Between the gear and the motor of a robot joint we need a partition that lines the two up and keeps the gear's grease out of the motor. Distances count from the gear's rear face; forward is toward the gear.

- **Gear:** 85 mm across, with a 64.5 mm centring bore. An O-ring in its rear face, 66.5 to 69.1 mm across, needs a flat to press on. Its moving parts begin 2 mm forward.
- **Motor housing:** front face 6 mm back, with a 68 mm bore. The windings begin 8 mm back.
- **Shaft:** 25 mm, in a 25 × 32 × 4 ball bearing and a 25 × 32 × 4 lip seal. The bearing passes up to 200 N of thrust forward.
- **Screws:** twelve M4 on a 75 mm circle, every 30°, clamp the stack; 157 N m passes through the faces.

All of it sits in an 85 mm bore. Two a robot, 200 a year.

Bearing and seal need 4 mm each and a shoulder between them, but the flange is only 6 mm thick. The spigots supply the rest: 1.5 mm into the gear and 1.5 into the motor housing make the hub 9 mm long. That holds seal, a 1 mm shoulder, and bearing exactly, and still clears the gear's moving parts and the windings by 0.5 mm each.

The shoulder narrows the 32 mm bore to 30. Under 200 N its root sees 200 / (π × 32 × 1) = 2 MPa in shear.

The spigots are 64.46 and 67.96 mm across, 0.04 under their bores. Turned from 6061-T6 bar along with the bearing seat, they put gear, shaft and motor on one axis. The front face outside its spigot is left flat for the O-ring.

A ring pocket from behind, 5 mm deep, takes out metal that carries nothing. It leaves 2.5 mm round the bearing, 2.5 at the rim and a 4 mm web. Twelve 4.5 mm holes pass the screws.

The part in build123d (millimetres):

```python
"""Front plate 25. Centres gear and motor on each other; holds the lip seal and the front rotor bearing."""

import math
from types import SimpleNamespace as Sizes
from build123d import *

PLAY = 0.04  # of pilots and bonded seats, off the shaft
BEARING_PRESS = 0.01
LEAD_IN = 0.5
EDGE = 0.3
WIPER_GROOVE = (2.4, 2.3)
METRIC = {  # pitch, clearance hole, cap head across, key
    2: (0.4, 2.4, 3.8, 1.5), 2.5: (0.45, 2.9, 4.5, 2), 3: (0.5, 3.4, 5.5, 2.5),
    4: (0.7, 4.5, 7, 3), 5: (0.8, 5.5, 8.5, 4), 8: (1.25, 9, 13, 6),
}
SPIGOT = 1.5  # pilots of the front plate
PLATE_POCKET, PLATE_POCKET_WALL = 5, 2.5  # lightens the front plate
BEARING_WIDTH = 4
NOSE_SEAL_WIDTH = 3
LIP_PRESS = 0.35  # how far a seal's free lip stands inside its shaft
NOSE_RAMP, NOSE_RAMP_ANGLE = 2 * LIP_PRESS, 20  # the nose's end starts inside the free lip, and opens it
SHAFT_END = 1
COVER_LONG = 11.5
RING_HUB = 3
RING_STEP = 0.5  # by which the motor ring's bore is under the journal, so that the rear bearing passes its seat
HEAD_WINDOW = (9, 3.3)
REAR_GROMMET, REAR_GROMMET_GAP = 3.5, 0.5  # in the encoder cover


def drive(**given):
    """A module's sizes. Its z runs toward the output, from the joint between gear and front plate."""
    g = Sizes(**given)
    g.top = g.spline + g.race
    g.ring = g.top + g.stand
    g.face = g.ring + g.disc
    g.back = -g.plate - g.housing
    g.brake_back = g.back - g.brake_long
    g.end = g.brake_back - COVER_LONG
    g.tail = g.end - (REAR_GROMMET + REAR_GROMMET_GAP) * g.harness
    g.stator_long = g.housing - 8
    g.stator_mid = -g.plate - 2 - g.stator_long / 2
    g.rotor_seat, g.nose, g.shaft_bore = g.shaft + 3, g.shaft - 2, g.shaft - 4
    g.nose_end, g.shaft_end = g.cup + NOSE_SEAL_WIDTH + 1, g.brake_back - SHAFT_END
    g.nose_tip, g.ramp = g.nose - 2 * NOSE_RAMP, g.nose_end - NOSE_RAMP / math.tan(math.radians(NOSE_RAMP_ANGLE))
    g.ring_bore, g.journal_end = g.shaft - RING_STEP, g.brake_back + RING_HUB + LEAD_IN
    g.journal, g.seal = g.shaft + BEARING_PRESS, g.plate - 2
    g.wiper_radius = g.outside / 2 + WIPER_GROOVE[0]
    g.brake_circle = g.brake - 2 * g.brake_screw
    g.encoder_room = g.brake_circle - METRIC[g.brake_screw][1] - 1.8
    g.lead_radius = (g.brake + g.lead) / 2 + 0.8
    g.cover_boss = g.tube_bearing + 3
    g.encoder_radius = (g.cover_boss + HEAD_WINDOW[1]) / 2 + 0.1
    g.tie_reach = g.tie - g.top - g.plate - g.rim
    g.gear_ring = g.gear_pilot + 2
    g.gear_angles, g.short_angles, g.output_angles = ([360 * k / count for k in range(count)] for count in (g.screws, g.shorts, g.out_screws))
    g.tie_angles = [angle for angle in g.gear_angles if angle not in g.short_angles]
    return g


SIZE_25 = drive(
    size=25, kind="long cup", outside=85, race_d=85, output_d=60, flex=63, gear_pilot=64.5, spline=10, race=31.5, stand=2.5, cup=34, rollers=(60, 3.2), tilt=330,
    screw=4, screws=12, shorts=4, circle=75, tie=90, short=55, dowel=4, dowel_long=10, key_angle=180,
    out_screw=5, out_screws=10, out_long=14, out_circle=44, disc=2, web=5, pilot=34, tube=20, bore=17, tube_bearing=27, harness=True, shaft=25, bearing=32,
    stator=68, stator_bore=41, stack=16, plate=6, housing=34, rim=34, body=85, brake=56, brake_long=13, brake_screw=2.5, brake_bolt=25,
    lead=3.5, rated=67, peak=157, speed=120, watts=300, torque=0.9, holds=1.3, gear_g=(180, 545, 175, 65, 175), motor_g=330, brake_g=160)
DOWN = (Align.CENTER, Align.CENTER, Align.MAX)


def profile(*corners):
    """Half section of a round piece: corners (diameter, z), or (diameter, z, chamfer)."""
    points = []
    for before, (d, z, *size), after in zip([corners[-1], *corners], corners, [*corners[1:], corners[0]]):
        at = Vector(d / 2, 0, z)
        points += [at + (Vector(other[0] / 2, 0, other[1]) - at).normalized() * size[0] for other in (before, after)] if size else [at]
    return Face(Wire.make_polygon(points))


def band(inside, outside, z0, z1, edge=EDGE):
    """Half section of a plain ring."""
    return profile((inside, z0, edge), (outside, z0, edge), (outside, z1, edge), (inside, z1, edge))


def circle_of(diameter, angles, z=0):
    return [Rot(0, 0, a) * Pos(diameter / 2, 0, z) for a in angles]


def plain(places, d, depth, **more):
    """A row of holes; each place has its z pointing out of the metal."""
    return Sizes(**{"places": list(places), "d": d, "depth": depth, "pitch": 0, "blind": False, "reamed": False, "sink": 0, "recess": None, **more})


def clearance(places, screw, depth, **more):
    return plain(places, METRIC[screw][1], depth, **more)


def drill(rows):
    """Cuts rows of holes into the part being built."""
    for row in rows:
        r = row.d / 2
        with Locations(*row.places):
            Cylinder(r, row.depth, align=DOWN, mode=Mode.SUBTRACT)
            if row.pitch and row.blind:
                Cylinder(r - row.pitch / 2, row.depth + 1.6 * row.pitch, align=DOWN, mode=Mode.SUBTRACT)
            if row.sink:
                with Locations((0, 0, 0.5)):
                    Cone(r / 2, row.sink / 2 + 0.5, row.sink / 2 + 0.5 - r / 2, align=DOWN, mode=Mode.SUBTRACT)
            if row.recess:
                Cylinder(row.recess[0] / 2, row.recess[1], align=DOWN, mode=Mode.SUBTRACT)


def front_plate_holes(g):
    return [clearance(circle_of(g.circle, g.gear_angles), g.screw, g.plate)]


def front_plate_pocket(g):
    """Inner and outer diameter."""
    return g.bearing + 2 * PLATE_POCKET_WALL, g.stator - 2 * PLATE_POCKET_WALL


def front_plate_body(g):
    rear, seat = -g.plate - SPIGOT, -g.plate - SPIGOT + BEARING_WIDTH
    with BuildPart() as part:
        revolve(profile(
            (g.bearing, SPIGOT, EDGE), (g.gear_pilot - PLAY, SPIGOT, EDGE), (g.gear_pilot - PLAY, 0), (g.outside - PLAY, 0, EDGE),
            (g.outside - PLAY, -g.plate, EDGE), (g.stator - PLAY, -g.plate), (g.stator - PLAY, rear, EDGE), (g.bearing, rear, EDGE),
            (g.bearing, seat), (g.bearing - 2, seat), (g.bearing - 2, SPIGOT - g.seal), (g.bearing, SPIGOT - g.seal)))
    return part.part


g = SIZE_25

rear, body = -g.plate - SPIGOT, front_plate_body(g)
with BuildPart() as part:
    add(body)
    revolve(band(*front_plate_pocket(g), rear, rear + PLATE_POCKET, 0), mode=Mode.SUBTRACT)
    drill(front_plate_holes(g))

result = part.part
```
